In the sealed motor of an underwater thruster, a magnet ring turns round a fixed stator. This part joins the ring to the shaft. Axial positions run from the face of the shaft's collar toward the magnets.

- Shaft, stainless 316: collar 12 mm across at 0, then a ground seat of 10 m6, 6.7 long.
- Magnet ring: steel, 45.8 outside, bore 42, rear edge at 1.2. The bore is free up to the magnets at 7.7.
- Housing: floor at −1.3, bore 47.
- Stator: end windings start at 5.2, outside a radius of 12.8; its tube ends at 7.7.
- Torque 0.8 N·m rated and 1.2 peak at up to 2,300 rpm, at 80 °C.
- The ring must run true, with 0.6 to the housing.
- Quantity: 3,000 a year.

The ring has only 0.6 mm of air to the housing, so its seat must be concentric with the bore. I turn the hub from 6061 bar and cut bore and ring seat in one chucking.

A key would need room and a slot, so a press fit carries the torque. The bore is reamed to 9.97 H7, which on the m6 seat gives about 0.02 to 0.045 mm of interference. Aluminium grows more than steel: at 80 °C the loosest pair keeps roughly 40 MPa, good for some 4 N·m against 1.2. The collar sets the axial place.

The disc is 4.2 thick and stops 1 mm short of the windings. A boss of 17 mm carries the bore on to 6.7 inside them, 1 mm from the stator's tube. The ring is glued on a seat of 41.96, 2.7 long, against a 1.2 mm flange that squares it. The hub is anodised with its fits masked.

CAD program (CadQuery, mm):

```python
"""Rotor hub. The shaft's axis is y; the face of its collar, the brief's 0, lies at y = 56.8, and the magnets lie toward +y."""

import cadquery as cq

ROTOR_R = 22.9
ROTOR_BORE_R = 21
ROTOR_REAR = 58
ROTOR_HUB_Y = (56.8, 63.5)
HUB_BORE_R = 9.97 / 2  # a stock reamer
HUB_OUTSIDE = [(ROTOR_R, ROTOR_HUB_Y[0]), (ROTOR_R, ROTOR_REAR), (ROTOR_BORE_R - 0.02, ROTOR_REAR), (ROTOR_BORE_R - 0.02, ROTOR_REAR + 2.7), (ROTOR_BORE_R - 0.3, ROTOR_REAR + 3),
               (8.5, ROTOR_REAR + 3), (8.5, ROTOR_HUB_Y[1] - 0.4), (8.1, ROTOR_HUB_Y[1])]
HUB_LEAD_IN = [(HUB_BORE_R + 0.5, ROTOR_HUB_Y[0]), (HUB_BORE_R, ROTOR_HUB_Y[0] + 0.7)]

hub = (
    cq.Workplane("XY")
    .polyline([*HUB_OUTSIDE, (HUB_BORE_R, ROTOR_HUB_Y[1]), *HUB_LEAD_IN[::-1]])
    .close()
    .revolve(360, (0, 0, 0), (0, 1, 0))
)

result = hub
```
